- Closes the top of a swept rudder on an unmanned aircraft and steadies it on its hinge post.
- Datum: foot of the hinge line; x aft, z up. The hinge leans aft by 34.4°. The post is a 6 mm aluminium rod that ends 500 mm up that line.
- Rudder: two flat ASA skins, 1 mm thick, each 4.85° from the middle plane, meeting at the trailing edge. The top edge runs from (291, 417) to (350, 414). The front edge lies 5 mm behind the hinge line, where the skins stand about 9 mm apart.
- A web closes the front up to 483.9 along the hinge; the fin's own bearing lug ends at 448.
- Load: about 7 N across the post, ±20° of swing with it.
- The black skins are fixed to the post 330 mm lower and grow up to 1.5 mm along it in the sun.
- 20 a year.

Three directions meet here: a level top, a raked hinge and a wedge that thins toward the tail. Milling that would take several angled set-ups for one small piece, so I print it in nylon powder, where the angles cost nothing. PA12 also slides well on a metal post.

The skins must be free to grow, so the rib is bonded to them and only slides on the post. Its sleeve follows the hinge line from 484 to 500, just above the web. The 6.2 mm bore leaves 0.1 mm all round, and 16 mm of length keeps it from tipping. A hole printed in powder can come out 0.2 mm too small and would then grip the post, so the bore is reamed to 6.2 mm before the rib is bonded in. The wall is 1.1 mm, ample for 7 N, and the sleeve runs aft into the rib.

The body fills the wedge from z = 405 to the top edge, 9 to 12 mm, which gives the skins a broad bond and shuts out most of the rain. It stops 8 mm short of the trailing edge, where it would be little over 1 mm thick. That leaves a slit up to 1.4 mm wide behind it, and below its front end there is one of about 0.7 mm on each side of the sleeve. All three are filled with adhesive before the post goes in.

The model, in FreeCAD:

```python
"""Rudder tip rib."""

import math
import FreeCAD as App
import Part
from FreeCAD import Vector

RIGHT = Vector(0, 1, 0)
BOND = 0.1
FIN_HEIGHT = 417
HINGE_TIP = 285
HINGE_GAP = 5
HINGE_SWEEP = math.degrees(math.atan2(HINGE_TIP, FIN_HEIGHT))
RUDDER_HEEL = (171, -4)
RUDDER_TOE = (350, 414)
RUDDER_WEDGE = 4.85
POST = 6
RUDDER_TIP_RIB = 12


def sin(degrees):
    return math.sin(math.radians(degrees))


def cos(degrees):
    return math.cos(math.radians(degrees))


def tan(degrees):
    return math.tan(math.radians(degrees))


def bore(point, way, d, depth):
    """A hole's room, from a point along a way."""
    return Part.makeCylinder(d / 2, depth, point, way)


HINGE_AFT = Vector(cos(HINGE_SWEEP), 0, -sin(HINGE_SWEEP))
HINGE_WAY = Vector(sin(HINGE_SWEEP), 0, cos(HINGE_SWEEP))  # up the hinge line
RUDDER_RAKE = math.degrees(math.atan2(RUDDER_TOE[0] - RUDDER_HEEL[0], RUDDER_TOE[1] - RUDDER_HEEL[1]))
TRAILING_AFT = Vector(cos(RUDDER_RAKE), 0, -sin(RUDDER_RAKE))
TRAILING_WAY = Vector(sin(RUDDER_RAKE), 0, cos(RUDDER_RAKE))  # up the trailing edge


def slab(low, high, reach=400):
    return Part.makeBox(2 * reach, 2 * reach, high - low, Vector(-reach, -reach, low))


def prism(points, way):
    return Part.Face(Part.makePolygon(points + points[:1])).extrude(way)


def rudder_corners():
    """The rudder in side view: heel and toe, and the ends of its front edge behind the post."""
    ahead = HINGE_GAP / cos(HINGE_SWEEP)
    return [(ahead, 0), RUDDER_HEEL, RUDDER_TOE, (HINGE_TIP + ahead, FIN_HEIGHT)]


def rudder_core():
    """The room between the rudder's skins, short of the knife edge."""
    start = Vector(RUDDER_HEEL[0], 0, RUDDER_HEEL[1]) - TRAILING_WAY * 500
    wedge = prism(
        [
            start + TRAILING_AFT * x + RIGHT * (way * (-x * tan(RUDDER_WEDGE) - BOND / 2))
            for x, way in ((-8, -1), (-8, 1), (-200, 1), (-200, -1))
        ],
        TRAILING_WAY * 1000,
    )
    outline = prism([Vector(x, -30, z) for x, z in rudder_corners()], RIGHT * 60)
    return wedge.common(outline)


def rudder_rib(low, high, sleeve):
    """A rib of the rudder, with a sleeve on the post from one station of the hinge line to another."""
    root = HINGE_WAY * sleeve[0]
    length = sleeve[1] - sleeve[0]

    def at(x, y):
        return root + HINGE_AFT * x + RIGHT * y

    r = 8.4 / 2
    slot = Part.Wire([
        Part.LineSegment(at(0, -r), at(7, -r)).toShape(),
        Part.Arc(at(7, -r), at(7 + r, 0), at(7, r)).toShape(),
        Part.LineSegment(at(7, r), at(0, r)).toShape(),
        Part.Arc(at(0, r), at(-r, 0), at(0, -r)).toShape(),
    ])
    rib = rudder_core().common(slab(low, high))
    rib = rib.fuse(Part.Face(slot).extrude(HINGE_WAY * length)).removeSplitter()
    return rib.cut(bore(root, HINGE_WAY, POST + 0.2, length))


POST_SPAN = 9, 500
SLEEVE = POST_SPAN[1] - 16, POST_SPAN[1]

result = rudder_rib(FIN_HEIGHT - RUDDER_TIP_RIB, FIN_HEIGHT + 1, SLEEVE)
Part.show(result)
```
